- The tube in which one piston of an air cylinder slides 40 mm; two per cylinder, so 3,000 a year.
- Datum: bore axis and one end face. The heads' faces are 55 mm apart.
- Heads at both ends: 58 mm square with 7 mm corners, spigots 39.93 mm across and 2.6 mm long. Face O-rings press on the ends between 41 and 44 mm diameter.
- Piston seal and guide ring for a 40 mm bore; the seal is pushed in from an end.
- Sleeve nuts, 9 mm across, enter 12.7 mm at one end, which differs between the two tubes, on a 42 mm square; 6 mm tie rods run on from them.
- Switch slots: mouth 5.3, inside 6.6, depth 5.5 mm. Seen with the datum end down, the heads' notches are 1.3 mm right of each face's middle, also 8.2 mm left except on the port face.
- 10 bar, 15 bar proof; end clamp 14 kN, about 29 kN at 80 °C.

Everything outside the bore is the same along the whole length, so this is an extrusion: 6063-T6, sawn, faced, fine-bored, honed and anodised clear. The seven T-slots and four corner holes come out of the die.

Along the bore the thinnest wall, 3.5 mm, lies behind a slot. At 15 bar it sees about 1.5 × 20 / 3.5 = 9 MPa. The clamp of 29 kN on some 1,500 mm² of section adds 19 MPa along the tube. Neither is demanding.

The corner holes are 9.6 mm, to pass the 9 mm sleeve nuts, and leave 3.2 mm to the outside. The bore is honed slightly large because the oxide closes it again; it ends at 40 H8.

Both mouths open to 40.7 mm over 0.6 mm. That leads the piston seal in, and still leaves the spigots a true bore to centre in. The end faces are flat for the O-rings. The slots lie off centre, so they meet the heads' notches only one way round. Nothing else stops the barrel from going on turned or end for end, so the slots are lined up with the notches before the nuts are tightened.

CAD program (CadQuery, mm):

```python
"""Barrel."""

import cadquery as cq

BORE = 40
SIDE, CORNER_R = 58, 7
BARREL_L = 55
MOUTH_D, MOUTH_L = 40.7, 0.6  # where the piston seal enters the barrel
GROOVES_AT, GROOVE_DEPTH = (1.3, -8.2), 5.5
GROOVED_FACES = {0: 1, 90: 2, 180: 2, 270: 2}  # turn from the port face: grooves
SLOT_MOUTH, SLOT_W, SLOT_LIP, SLOT_R = 5.3, 6.6, 1.5, 0.3  # barrel: T-slot for the usual cylinder switch
PATTERN = 42
BARREL_HOLE = 9.6
CORNERS = [(x * PATTERN / 2, y * PATTERN / 2) for x, y in ((1, 1), (-1, 1), (-1, -1), (1, -1))]


def turned(*profile):
    """A half section of (radius, z) points, revolved about z."""
    return cq.Workplane("XZ").polyline(profile).close().revolve(360, (0, 0, 0), (0, 1, 0))


def in_groove(edge):
    """True for the long edges of the T-slots, false for those of the rounded corners."""
    c = edge.Center()
    return min(abs(c.x), abs(c.y)) < PATTERN / 2 - CORNER_R


barrel = cq.Workplane("XY").rect(SIDE, SIDE).extrude(BARREL_L).edges("|Z").fillet(CORNER_R)

# T-slot, its mouth at y = 0 and its floor at y = GROOVE_DEPTH
slot = (
    cq.Workplane("XY")
    .rect(SLOT_MOUTH, 2 * SLOT_LIP)
    .extrude(BARREL_L)
    .union(
        cq.Workplane("XY")
        .center(0, (SLOT_LIP + GROOVE_DEPTH) / 2)
        .rect(SLOT_W, GROOVE_DEPTH - SLOT_LIP)
        .extrude(BARREL_L)
    )
)
for turn, count in GROOVED_FACES.items():
    for at in GROOVES_AT[:count]:
        barrel = barrel.cut(slot.translate((at, -SIDE / 2, 0)).rotate((0, 0, 0), (0, 0, 1), turn))

barrel = barrel.edges("|Z").filter(in_groove).fillet(SLOT_R)
barrel = barrel.cut(cq.Workplane("XY").pushPoints(CORNERS).circle(BARREL_HOLE / 2).extrude(BARREL_L))

r, mouth = BORE / 2, MOUTH_D / 2
barrel = barrel.cut(
    turned((0, 0), (mouth, 0), (r, MOUTH_L), (r, BARREL_L - MOUTH_L), (mouth, BARREL_L), (0, BARREL_L))
)

result = barrel
```
